Two upright posts carry the scanner canopy of a driverless truck. Design the piece that joins a post to the chassis and lets the gantry come off upward; 400 a year.

Take x = 0 at the post's outer face and z from the floor. The post is 40 in x and 60 deep, with corners of radius 6, and starts at z 525. Behind its outer face it has M8 threads on the centreline at z 545, 606, 667 and 728. The chassis wall is a flat upright face 34.6 behind the post's centreline, and ends at z 635. A deck at z 645 has an opening round the post that ends at x = 6.

An emergency stop pulls each post fore and aft with about 63 N at z 1,900. Indoor use, painted parts.

A channel round the post's outer side locates it in depth while it is lowered in from above. One leg lies flat on the chassis wall over its lowest 110, up to the wall's top at z 635, and is welded there down both sides.

It is 4 mm S235, laser cut and bent, then tumbled because its top stands in sight. The inside is 61.2 wide, which leaves 0.6 on each side of the post for paint and tolerance. The inner bend radius of 4 is smaller than the post's corner, so the post seats flat. The web ends at x = 4, 2 inside the deck's opening, and the legs reach 30 along the post.

The pull makes 63 × 1.26 = 80 N m about the middle of the screws. Spread over 183, that is about 0.4 kN on each outer screw, which M8 friction holds. About the middle of the weld it makes 63 × 1.32 = 83 N m, at most 6 × 83,000 / 110² = 41 N/mm, or 14 MPa in a throat of 3 even if one seam took it all. The four 9 mm holes match the post's threads, and the channel runs from z 525 to 744.

The model, in OpenSCAD:

```openscad
// Post bracket.
// Channel round the post's outer side; its inside face lies on x = 0.

$fn = 96;

eps = 0.01;

CLEAR_8 = 9;  // clearance hole for M8, ISO 273 medium
POST_WIDTH = 60;
POST_BOTTOM = 525;
POST_SCREW_Z = [545, 606, 667, 728];
BRACKET_TOP = 744;
BRACKET_LEG = 34;
BRACKET = 4;
BRACKET_PLAY = 0.6;

half = POST_WIDTH / 2 + BRACKET_PLAY + BRACKET;
bend = 2 * BRACKET;  // outer bend radius

// Rectangle through the centres of the bends, running past the leg ends.
module bend_centres() {
    translate([-BRACKET_LEG, -(half - bend)])
        square([BRACKET_LEG + BRACKET - bend, 2 * (half - bend)]);
}

// The section of the bent sheet, open towards -x.
module channel() {
    intersection() {
        difference() {
            offset(r = bend) bend_centres();
            offset(r = bend - BRACKET) bend_centres();
        }
        translate([BRACKET - BRACKET_LEG, -half - 1])
            square([BRACKET_LEG + 1, 2 * half + 2]);
    }
}

module post_bracket() {
    difference() {
        translate([0, 0, POST_BOTTOM])
            linear_extrude(height = BRACKET_TOP - POST_BOTTOM)
                channel();
        for (z = POST_SCREW_Z)
            translate([-eps, 0, z])
                rotate([0, 90, 0])
                    cylinder(d = CLEAR_8, h = BRACKET + 2 * eps);
    }
}

post_bracket();
```
